The front of an underwater vehicle's camera unit hangs between the two side plates. On each side a hinged clamp, 16 mm bore and 12 mm wide, grips a stub that you are to design. Undoing the clamps frees the front of the unit.

From the inner face of the side plate, the clamp lies between 20 and 32 mm, and the camera's end plate begins at 40 mm. The side plate is 12 mm thick and has one 5.5 mm hole at this spot. Each stub carries half of a 4.2 kg unit, and a hard snatch triples that. It lives in sea water next to anodised aluminium. We build 30 vehicles a year.

Half of 4.2 kg at three times gravity is 62 N. At the clamp's middle, 26 mm from the plate, it bends the stub with 1,610 N mm, which a 16 mm round bar hardly notices: 4 MPa.

So the clamp's bore sets the diameter, and the room sets the length. At 35 mm the post passes 3 mm beyond the clamp and stops 5 mm short of the end plate.

One M5 thread, 10 mm deep in the end, takes a screw through the side plate. Inside the edge's small break, a face 15.4 mm across bears on the plate, and tipping about its rim pulls the screw with only 1,610 / 7.7 = 209 N.

It is turned from 6061-T6 bar and anodised like its neighbours, so it adds no unlike metal. The free end has a 0.8 mm chamfer and the plate's end a small break.

CAD program (CadQuery, mm):

```python
"""Camera post."""

import math
import cadquery as cq

EDGE_BREAK = 0.3  # on cut edges that a hand meets
LEAD = 0.8
PITCH = {2: 0.4, 3: 0.5, 4: 0.7, 5: 0.8, 6: 1, 8: 1.25}  # ISO metric coarse
BAR_D = 16
CAMERA_POST_LENGTH = 35


def tap(d, depth):
    """Blind tapped holes; the tap drill goes three pitches deeper."""
    core, floor = (d - PITCH[d]) / 2, depth + 3 * PITCH[d]
    return (
        cq.Workplane("XZ")
        .polyline([
            (0, 0),
            (d / 2, 0),
            (d / 2, depth),
            (core, depth),
            (core, floor),
            (0, floor + core * math.tan(math.radians(20))),
        ])
        .close()
        .revolve(360, (0, 0), (0, 1))
    )


post = (
    cq.Workplane("XY")
    .circle(BAR_D / 2)
    .extrude(CAMERA_POST_LENGTH)
    .faces("<Z").edges().chamfer(EDGE_BREAK)
    .faces(">Z").edges().chamfer(LEAD)
    .cut(tap(5, 10))
)

result = post
```
